Please design the deck of a small solar toy car; we need 50,000 a year. Datum: centre of the underside, x rearward, z up.

- Four axle brackets, 0.6 mm thick, sit underneath. Each is held by two 2.3 × 4 mm self-tapping screws (blunt tip 1.2 mm long) that bite in the deck, at x = ±37.5 and ±42.5, y = ±35. Pull: up to 40 N a screw.
- A motor mount stands on top. Two 2.3 mm screws come up at x = 40, y = ±2.5 and must draw it down; 49 N each, heads 4 mm across.
- A 60 × 60 mm panel is taped on top, centred at x = −8.
- Two 0.9 mm leads go down at (5, 32.5) and (10, 32.5) and come up at (−7.5, ±20).
- Pupils add parts anywhere with 2.3 mm screws at 5 mm pitch.

The wheels' rims start at y = ±49.5 and propeller blades at x = 54. The car stands in the sun at up to 50 °C.

The fixed holes fall on two 5 mm grids, half a pitch apart, so I run both grids over the whole deck: 18 × 15 and 17 × 14 holes. That also gives pupils their free choice of places. So many holes cost nothing extra per piece in an injection mould. ABS takes self-tapping threads and stands 50 °C.

The plate is 90 × 75 × 2.2 mm, which leaves 1.55 mm outside the outermost holes. Holes are 1.9 mm below and 1.82 mm on top, since the core pins taper by 1°. A 4 mm screw through a 0.6 mm bracket has full thread through all 2.2 mm: 40 / (π × 2.3 × 2.2) = 2.5 MPa.

The two mount holes are opened to 2.6 mm, so those screws pass freely and pull the mount down. Four 10 × 5.8 mm windows lie near the long edges, and holes that would break into them are left out. The top edge is rounded 0.4 mm.

The part in build123d (millimetres):

```python
"""Plate."""

from math import radians, tan
from build123d import *

DRAFT = 1  # degrees, on moulded walls
PLATE_L, PLATE_W, PLATE_T = 90, 75, 2.2
PLATE_CORNER_R, PLATE_EDGE_R = 1, 0.4
GRID, GRID_HOLE_D = 5, 1.9  # two square grids, half a pitch apart; holes and windows narrow upward by the draft
GRID_COLUMNS, GRID_ROWS = 18, 15
WINDOW_L, WINDOW_W = 10, 5.8
WINDOW_X, WINDOW_Y = 25, 30
CLIP_SCREW_HOLE_D = 2.6
CLIP_SCREW_X = GRID * (GRID_COLUMNS - 2) / 2  # last row of the inner grid
SLOPE = tan(radians(DRAFT))


def drafted(outline, depth):
    """An outline on z = 0, raised to a body that narrows upward by the mould's draft."""
    with BuildPart() as body:
        extrude(outline, depth, dir=(0, 0, 1))
        draft(body.faces().filter_by(Plane.XY, reverse=True), Plane.XY, DRAFT)
    return body.part


def plate_slab():
    with BuildSketch() as outline:
        RectangleRounded(PLATE_L, PLATE_W, PLATE_CORNER_R)
    with BuildPart() as slab:
        add(drafted(outline.sketch, PLATE_T))
        fillet(slab.edges().group_by(Axis.Z)[-1], PLATE_EDGE_R)
    return slab.part


def grid_holes():
    """Both grids, less the holes that would break into a window."""
    spots = [spot.position for less in (0, 1) for spot in GridLocations(GRID, GRID, GRID_COLUMNS - less, GRID_ROWS - less)]
    return [p for p in spots if abs(abs(p.X) - WINDOW_X) > (WINDOW_L + GRID_HOLE_D) / 2 or abs(abs(p.Y) - WINDOW_Y) > (WINDOW_W + GRID_HOLE_D) / 2]


def core_pin(diameter):
    """The room of a drafted hole through the plate, of this size at the underside."""
    reach = 2 * PLATE_T
    with BuildPart() as pin:
        Cone(diameter / 2 + reach * SLOPE, diameter / 2 - reach * SLOPE, 2 * reach)
    return pin.part


with BuildSketch() as window:
    Rectangle(WINDOW_L, WINDOW_W)
with BuildPart() as plate:
    add(plate_slab())
    with Locations(*grid_holes()):
        add(core_pin(GRID_HOLE_D), mode=Mode.SUBTRACT)
    with Locations((CLIP_SCREW_X, -GRID / 2), (CLIP_SCREW_X, GRID / 2)):
        add(core_pin(CLIP_SCREW_HOLE_D), mode=Mode.SUBTRACT)
    with GridLocations(2 * WINDOW_X, 2 * WINDOW_Y, 2, 2):
        add(drafted(window.sketch, PLATE_T), mode=Mode.SUBTRACT)

result = plate.part
```
